Needed: the driven gear that turns a robot's head ±60 degrees, and that also carries the pin which ends this travel.

Zero is the lower face of the lower neck bearing; heights are negative downward.
- The shaft is 25 in diameter, with a 4 x 4 key 10 long, centred at -6.
- A shaft nut presses the gear up against the inner ring of the bearing, a sealed 6905-2RS (ring about 31 outside). The nut's face is at -16.
- The drive pinion has 24 teeth of module 1.5, is brass and greased, and stands 63 from the shaft's axis. Its teeth span -16.5 to -7.5.
- The neck plate's underside is at -3, with a 48 bore round the shaft. An arc slot in it at radius 38 receives a hardened pin, 5 x 16. With the head straight ahead, the key points ahead and the slot's middle lies a quarter turn clockwise from it, seen from above.

The motor gives 0.48 N m at the head. A visitor twisting the head against the stop gives 15 N m. We build 150 a year.

A centre distance of 63 with 24 teeth of module 1.5 leaves 60 teeth for this gear, so the ratio is 2.5. The motor loads a tooth with only 0.48 / 0.045 = 11 N, so 6061 is ample against a greased brass pinion. Hub and bore are turned first, and the teeth are hobbed on that bore so that they run true. The gear is then anodised.

The teeth are 8 wide, at the bottom. Above them a hub 33 across rises another 8, through the plate's bore to the bearing. It keeps the toothed disc 5 below the plate. Its top 1 mm is turned down to 29 across, so that it presses on the inner ring only: at 33 across it would overlap the bearing's seal by about 1 all round and could rub on it. The keyway opens to the side there, above the key, which does no harm.

The visitor's twist sets the rest. The key takes 15,000 / 12.5 = 1,200 N on about 2 x 6 mm of flank: 100 MPa, well under the yield. The keyway runs right through the hub. The stop pin is pressed into a 4.97 hole at radius 38 and takes 395 N.

CAD program (CadQuery, mm):

```python
"""Pan gear. Z = 0 is its lower face, at -16 from the brief's zero; Z points up and X to the key."""

import math
import cadquery as cq

SHAFT_D = 25
MODULE = 1.5
GEAR_TEETH = 60
GEAR_W = 8
GEAR_HUB = 33
HUB_END_D, HUB_END_H = 29, 1  # the hub's end meets the bearing's inner ring and clears its seal
BACKLASH = 0.1
GEAR_BORE = SHAFT_D + 0.04
NECK_KEY = 4
STOP_PIN_R = 38
STOP_PIN_D = 5


def polar(radius, angle):
    return radius * math.cos(math.radians(angle)), radius * math.sin(math.radians(angle))


DOWEL_PRESS = 0.03


def gear_outline(teeth):
    """Involute teeth, 20 degrees; the first stands on X."""
    pitch, pressure = MODULE * teeth / 2, math.radians(20)
    base, root, tip = pitch * math.cos(pressure), pitch - 1.25 * MODULE, pitch + MODULE

    def flank(radius, side, centre):
        roll = math.acos(min(base / radius, 1))
        half = (math.pi / 2 - BACKLASH / MODULE) / teeth + math.tan(pressure) - pressure - math.tan(roll) + roll
        return polar(radius, centre + side * math.degrees(half))

    outline = cq.Workplane("XY").moveTo(*flank(root, -1, 0))
    for k in range(teeth):
        centre = 360 * k / teeth
        if k > 0:
            outline = outline.lineTo(*flank(root, -1, centre))
        outline = (
            outline.threePointArc(flank(pitch, -1, centre), flank(tip, -1, centre))
            .lineTo(*flank(tip, 1, centre))
            .threePointArc(flank(pitch, 1, centre), flank(root, 1, centre))
        )
    return outline.close()


GEAR_KEYWAY = SHAFT_D / 2 + NECK_KEY / 2 + 0.2

hub = cq.Workplane("XY").circle(GEAR_HUB / 2).extrude(2 * GEAR_W - HUB_END_H)
hub_end = cq.Workplane("XY").circle(HUB_END_D / 2).extrude(2 * GEAR_W)
keyway = cq.Workplane("XY").box(GEAR_KEYWAY, NECK_KEY, 2 * GEAR_W, centered=(False, True, False))

result = (
    gear_outline(GEAR_TEETH)
    .extrude(GEAR_W)
    .union(hub)
    .union(hub_end)
    .faces(">Z")
    .workplane(origin=(0, 0, 0))
    .hole(GEAR_BORE)
    .faces(">Z")
    .edges(cq.selectors.RadiusNthSelector(0))
    .chamfer(0.5)
    .cut(keyway)
    .faces(">Z")
    .workplane(origin=(0, 0, 0))
    .pushPoints([(0, -STOP_PIN_R)])
    .hole(STOP_PIN_D - DOWEL_PRESS)
)
```
